A household robot of 4 kg drives on two wheels over tiles, wood, carpet and door sills. This part gives each wheel its grip.

- Rolling diameter: 72 mm, on which ride height and speed depend.
- Hub: 23 mm wide, tapering from 61.5 to 62 mm across, with twelve low ribs, 0.5 high, along its outside. No glue; the part must be replaceable.
- Room: 27 mm between the walls beside the wheel, and a circle of 75 mm around it.
- Load 12.5 N; pull at the tread up to 17 N, in both directions.
- It should catch on the square edge of a sill, and leave no marks on floors.
- Yearly need: 100,000.

Grip without glue asks for an elastic ring. I mould it in TPE with a bore of 60.1 to 60.6 mm, so it is stretched by about 2% on the hub, and the hub's ribs bite into it against the 17 N of pull. The TPE keeps its volume, so the stretch also swells the tread: moulded at 72 mm, it would measure about 73.2 mm on the hub, 1.2 mm over the rolling diameter. So I mould the tread at 70.8 mm; on the hub it then measures 72.

On a sill, friction alone is not enough, so the tread has edges that can hook. Cross slots 2 mm wide and 1.5 deep cut each half into twelve blocks. The two rows are staggered by half a pitch, so a new edge arrives every 9.4 mm of rolling instead of 18.8, and the wheel runs more smoothly. A groove 1.4 wide and 1 deep parts the rows.

The tread is crowned by only 0.15 mm in radius, with chamfered shoulders. The full width is 23, like the hub. Each mould half forms one row and draws off sideways; thin slides form the groove between them.

The part in build123d (millimetres):

```python
"""Tyre."""

import math
from build123d import *

RIB_DRAFT = 0.6
WHEEL_D, TYRE_W, TYRE_X, HUB_D, BLOCKS = 72, 23, 113, 62, 12
ARM_X = 137
TREAD_D = WHEEL_D - 1.2  # as moulded; the stretch onto the hub swells it to WHEEL_D


def outline(points, r=0):
    """A polygon with rounded corners; a point may carry its own radius."""
    with BuildSketch() as sketch:
        flat = [p[:2] for p in points]
        turn = sum(a[0] * b[1] - a[1] * b[0] for a, b in zip(flat, flat[1:] + flat[:1]))
        Polygon(*flat[:: 1 if turn > 0 else -1], align=None)
        for p in points:
            if radius := p[2] if len(p) > 2 else r:
                fillet(sketch.vertices().sort_by_distance((*p[:2], 0))[0], radius)
    return sketch.face()


def rect(x0, x1, y0, y1, r=0):
    return outline([(x0, y0), (x1, y0), (x1, y1), (x0, y1)], r)


def curved(*path):
    """A closed profile: a point is a corner, a pair of points an arc through the first to the second."""
    edges, here = [], path[0]
    for step in (*path[1:], path[0]):
        arc = isinstance(step[0], tuple)
        there = step[1] if arc else step
        if math.dist(here, there) > 1e-6:
            edges.append(Edge.make_three_point_arc(here, *step) if arc else Edge.make_line(here, there))
        here = there
    return Face(Wire(edges))


def shrunk(face, by):
    return Face(face.outer_wire().offset_2d(-by, kind=Kind.INTERSECTION)) if by else face


def tiers(*rows):
    """A ruled loft through (sketch, z) rows."""
    return Solid.make_loft([Pos(0, 0, z) * face.outer_wire() for face, z in rows], ruled=True)


def pad(face, z0, z1, draft=0.0):
    if draft:
        return tiers((face, z0), (shrunk(face, abs(z1 - z0) * math.tan(math.radians(draft))), z1))
    return Solid.extrude(Pos(0, 0, z0) * face, (0, 0, z1 - z0))


def box(x0, x1, y0, y1, z0, z1, r=0, draft=0.0):
    (x0, x1), (y0, y1), lean = sorted((x0, x1)), sorted((y0, y1)), abs(z1 - z0) * math.tan(math.radians(draft))
    if not draft:
        return pad(rect(x0, x1, y0, y1, r), z0, z1)
    return tiers((rect(x0, x1, y0, y1, r), z0), (rect(x0 + lean, x1 - lean, y0 + lean, y1 - lean, r and r - lean), z1))


def turned(*profile, at=(0, 0)):
    """A (radius, z) profile revolved about z."""
    return Pos(*at) * Solid.revolve(Plane.XZ * curved(*profile), 360, Axis.Z)


def cut(*features):
    add(list(features), mode=Mode.SUBTRACT)


def ring(d0, d1, z0, z1):
    return turned((d0 / 2, z0), (d1 / 2, z0), (d1 / 2, z1), (d0 / 2, z1))


def tyre_groove():
    mid = TYRE_X - ARM_X + TYRE_W / 2
    return ring(TREAD_D - 2, 2 * WHEEL_D + 40, mid - 0.7, mid + 0.7)


z0, z1, r, tread = TYRE_X - ARM_X, TYRE_X + TYRE_W - ARM_X, HUB_D / 2, TREAD_D / 2
mid = (z0 + z1) / 2
with BuildPart() as part:
    add(turned((r - 0.95, z0), (tread - 1.4, z0), (tread - 0.15, z0 + 1.2), (tread, mid), (tread - 0.15, z1 - 1.2), (tread - 1.4, z1), (r - 0.7, z1)))  # stretched onto the hub
    cut(tyre_groove())
    for end, phase in ((z0 - 1, 0), (z1 + 1, 0.5)):
        cut(*[Rot(0, 0, (k + phase) * 360 / BLOCKS) * box(tread - 1.5, tread + 1, -1, 1, mid, end, draft=-RIB_DRAFT) for k in range(BLOCKS)])

result = part.part
```
